- Holds nine bronze slippers down on a tilted plate while they run round at 1,500 rpm, and pulls their pistons out on the suction half.
- Datum: the tilt centre, on the shaft's axis. The plate's face lies 15 mm from it.
- Slippers: feet 32.5 mm across and 5.5 mm thick, with 21.5 mm necks above them. The retainer presses on the feet's shoulders.
- Pistons: 24.96 mm across. Each has its slipper swaged on before it is put through the retainer, from the plate's side.
- In the plate's plane the slippers follow an ellipse, 52 to 54.4 mm from the centre, so each wanders about 1.2 mm from a true circle and even spacing.
- A bronze ball guide of 34.48 mm radius, centred on the datum, pushes toward the plate with 1,620 N. The retainer tilts on it by up to 17°.
- Behind it the flat end of the barrel stands 22 mm from the datum, square to the shaft.
- Mineral oil. 2,000 a year.

The slippers do not run on a true circle, so the retainer must hold them down without fixing them sideways. It is a 5 mm plate with nine 26.6 mm holes on a 106.4 mm circle, midway between the ellipse's two radii. The holes leave 2.55 mm round each neck. When a neck touches one side, the opposite shoulder is still covered by 0.4 mm; a 27 mm hole would cover none. The wander alone would allow a hole of about 24 mm, but the 24.96 mm piston must pass through, and has 0.8 mm all round.

The middle is a spherical seat of 34.5 mm radius, so the plate tilts freely on its guide. A 70 mm hub lengthens that seat to 9.5 mm. The hub passes inside the feet with 0.75 mm to spare and stops 1 mm above the track.

The outside is 146 mm. That leaves 6.5 mm of rim beyond the holes, and the edge stays 5 mm clear of the barrel at full tilt.

I turn it from 42CrMo4, mill the holes, then nitride and grind it, since seat and underside both rub.

CAD program (FreeCAD, mm):

```python
"""Retainer."""

from math import cos, radians

import FreeCAD as App
import Part
from FreeCAD import Vector

PISTONS = 9
PITCH_R = 52
SWASH = 17
SLIPPER_H = 15
SLIPPER_T = 5.5
RETAINER_D, RETAINER_T, RETAINER_HOLE, RETAINER_HUB_D, RETAINER_HUB_H = 146, 5, 26.6, 70, 4.5
RETAINER_PITCH_R = PITCH_R * (1 + 1 / cos(radians(SWASH))) / 2
GUIDE_R = 34.5
SHOULDER_Z = SLIPPER_T - SLIPPER_H

hub = Part.makeCylinder(RETAINER_HUB_D / 2, RETAINER_HUB_H, Vector(0, 0, SHOULDER_Z - RETAINER_HUB_H))
disc = Part.makeCylinder(RETAINER_D / 2, RETAINER_T, Vector(0, 0, SHOULDER_Z))
part = hub.fuse(disc).removeSplitter()
part = part.cut(Part.makeSphere(GUIDE_R))

hole = Part.makeCylinder(RETAINER_HOLE / 2, RETAINER_T + 2, Vector(RETAINER_PITCH_R, 0, SHOULDER_Z - 1))
holes = [hole.rotated(Vector(0, 0, 0), Vector(0, 0, 1), i * 360 / PISTONS) for i in range(PISTONS)]
part = part.cut(holes)

result = part
Part.show(result)
```
